Water thrown up by a pool cleaner's impeller has to reach the outlet grille without spilling back into the hull. Zero is the top of three posts on a 78 mm circle, 120 degrees apart, which take 3.9 mm thread-forming screws. The impeller's blades, 55 mm across on a 15 mm hub, turn between 5 and 12.5 mm; a 64 mm hole in the hull's top surrounds the path from 29 to 32 mm, and the grille's ring, 57.4 mm inside, begins at 48 mm. The flow is about 11.5 m³/h, drawn in from all round below, with some fine sand. The place is always wet, and sun falls in through the grille's slots. 20,000 a year.

The gap round the impeller matters most: too wide and water leaks back, too tight and sand jams it. I set the bore at 56.7 mm by the blades, 0.8 to 0.9 mm clear of them on each side. That ring is about 150 mm² against some 2,200 mm² swept.

Below the blades the mouth flares to 62.8 mm, so water from the sides turns in more smoothly. Above them the bore narrows only by the mould's draft, to 55.9 mm at the top.

The tube ends at 47.7 mm, 0.3 mm under the grille's ring. Its outside is about 61.5 mm where it passes the 64 mm hole, so it never touches the hull's top, and that can be lifted off without disturbing it.

A 3 mm flange with three ears sits on the posts. Sun through the grille would make ABS chalky and brittle at the tube's upper end, so the duct is to be injection-moulded in black ASA, which stands weather and shrinks about as little. One core forms the whole bore, which keeps it round and in line.

The part in FreeCAD (millimetres):

```python
"""Duct."""

import FreeCAD as App
import Part
from FreeCAD import Vector
from math import cos, radians, sin, tan

WALL = 3
IMPELLER_D = 55
DUCT_Z, DUCT_TOP, DUCT_PCD, DUCT_ANGLES = 160, 207.7, 78, (90, 210, 330)
UP = Vector(0, 0, 1)


def polar(r, angle):
    return Vector(r * cos(radians(angle)), r * sin(radians(angle)), 0)


def peg(at, way, d, length, draft):
    """A boss or a core pin of diameter d at its foot, narrowing by draft."""
    return Part.makeCone(d / 2, d / 2 - length * tan(radians(draft)), length, at, way)


def make_lug(angle):
    """A screw lug with a round end, pointing outward at angle."""
    x, w = DUCT_PCD / 2, 5
    inner = x - 6
    profile = Part.Wire([
        Part.LineSegment(Vector(inner, -w, 0), Vector(x, -w, 0)).toShape(),
        Part.Arc(Vector(x, -w, 0), Vector(x + w, 0, 0), Vector(x, w, 0)).toShape(),
        Part.LineSegment(Vector(x, w, 0), Vector(inner, w, 0)).toShape(),
        Part.LineSegment(Vector(inner, w, 0), Vector(inner, -w, 0)).toShape(),
    ])
    lug = Part.Face(profile).extrude(UP * WALL)
    lug.rotate(Vector(0, 0, 0), UP, angle)
    return lug


DUCT_SCREWS = [polar(DUCT_PCD / 2, a) for a in DUCT_ANGLES]


def make_duct():
    r, high = IMPELLER_D / 2 + 0.9, DUCT_TOP - DUCT_Z

    # flange, its seam turned to lie inside the first lug
    flange = Part.makeCylinder(r + 6, WALL)
    flange.rotate(Vector(0, 0, 0), UP, DUCT_ANGLES[0])
    part = flange.multiFuse([make_lug(a) for a in DUCT_ANGLES]).removeSplitter()
    for at in DUCT_SCREWS:
        part = part.cut(Part.makeCylinder(2.2, WALL + 2, at - UP))

    # tube
    part = part.fuse(peg(Vector(0, 0, 1), UP, 2 * r + 5.4, high - 1, 0.6)).removeSplitter()

    # bore, as (radius, z) from the inlet up
    bore = [(r + 3, 0), (r + 0.9, 1.2), (r, 4), (r - 0.45, high)]
    for (r1, z1), (r2, z2) in zip(bore, bore[1:]):
        part = part.cut(Part.makeCone(r1, r2, z2 - z1, Vector(0, 0, z1)))
    return part.removeSplitter()


result = make_duct()
Part.show(result)
```
